Liquid spilled in a centrifuge's rotor chamber must not run down past the motor. This part closes the gap between the chamber's fixed collar and the motor, which sways on soft mounts. Datum: the collar's top edge, z = 0, on the motor's axis.

1. Collar: 82 mm bore, 87 mm outside, 8.5 mm deep, with a free edge below.
2. Motor: 70 mm across, with a flat top at z = 4. In its middle is a bearing boss, 22 mm across and 3 mm high, which must stay dry.
3. The motor moves 1.3 mm down and 0.7 mm up at most. Its plate moves 1.5 mm sideways at most and can tilt by 1.3°, so the motor's top moves up to 2.3 mm sideways.
4. A rotor turns above; keep below z = 8.
5. It is fitted from above without tools or glue, and comes out for cleaning.
6. Water, detergent and 70% ethanol; 5 to 40 °C.

Quantity: 3,000 a year.

The seal has to hold firmly on the collar yet barely load the motor, so it is one soft ring with a thick and a thin part. EPDM stands up to water and ethanol, and a bead can be stripped from the mould.

The sleeve in the collar is about 2 mm thick. A flange lies on the collar's top, and a sloped bead snaps 0.8 mm under its lower edge.

From there a web only 1 mm thick reaches in over the motor and ends in a lip at 28 to 29.5 mm radius. The lip is moulded 0.6 mm lower than the motor's face, so it rests on it lightly. It stays on the flat face at 2.3 mm of sway. At the lowest position of the motor it can lift off by up to 0.7 mm, which is accepted for that short moment.

With the motor at rest, the lip is held up by 0.6 mm and its top is at z = 6.2, 0.8 mm below the boss at z = 7, so liquid caught inside runs over the lip before it reaches the bearing. This is why the web is so thin: at 1.6 mm, the lip's top would rest at z = 6.8, only 0.2 mm below the boss, and a rubber moulding can vary by as much.

The model, in CadQuery:

```python
"""Boot. Its bead snaps under the bowl's collar, and its lip lies on the motor, lower than the bearing boss; z = 0 is the collar's top."""

import cadquery as cq

BOWL_WALL = 2.5
COLLAR_R = 41
COLLAR_Z = 76
COLLAR_H = 6
BOOT_R = 28
BASE_T = 3
BASE_Z = 12
FLOOR_Z = BASE_Z + BASE_T
MOUNT_H = 15
PLATE_T = 15
MOTOR_H = 35
PLATE_Z = FLOOR_Z + MOUNT_H
MOTOR_Z = PLATE_Z + PLATE_T

r, under, motor = COLLAR_R, -COLLAR_H - BOWL_WALL, MOTOR_Z + MOTOR_H - COLLAR_Z - 0.6
boot = (
    cq.Workplane("XZ")
    .polyline([
        (r - 1.8, under - 2.5), (r - 0.3, under - 2.5), (r + 0.8, under - 0.6), (r + 0.8, under),
        (r + 0.3, under), (r + 0.3, 0), (r + 3.5, 0), (r + 3.5, 1.8),
        (r, 1.8), (r - 2, motor + 2.2), (BOOT_R, motor + 2.2), (BOOT_R, motor),
        (BOOT_R + 1.5, motor), (BOOT_R + 2.5, motor + 1.2),
        (r - 3.4, motor + 1.2), (r - 2, 1),
    ])
    .close()
    .revolve(360, (0, 0, 0), (0, 1, 0))
)

result = boot
```
